Installers read the supply ratings of a pump controller from this label before they plug in its cables, so it must stay legible and in place on a brushed, black anodised aluminium panel. The flat area free for it is 78 mm wide and 32 mm high, between the edge of the case window, a lamp hole and a row of connectors. It sees clean-room air at 0 to 40 °C and regular wiping with a damp cloth, carries no load, and is needed 1,000 times a year.

Damp wiping rules out paper, which would swell and scuff. Light grey polyester film, 0.2 mm thick with its own adhesive, keeps its size when wet and gives dark print good contrast.

The label is 73 x 18 mm. That leaves 5 mm of the free width to share between its two ends, so a label applied by hand can sit slightly off without covering the lamp hole or reaching the case. The corners are rounded to 0.5 mm, because a sharp point is where a cloth starts to lift the film.

A plain outline with no holes can be cut on a simple steel-rule die, which is cheap enough for 1,000 a year.

The part in CadQuery (millimetres):

```python
"""Rating label."""

import cadquery as cq

LABEL_W = 73
LABEL_H = 18
LABEL_R = 0.5
LABEL_T = 0.2

result = (
    cq.Workplane("XY")
    .rect(LABEL_W, LABEL_H)
    .extrude(LABEL_T)
    .edges("|Z")
    .fillet(LABEL_R)
)
```
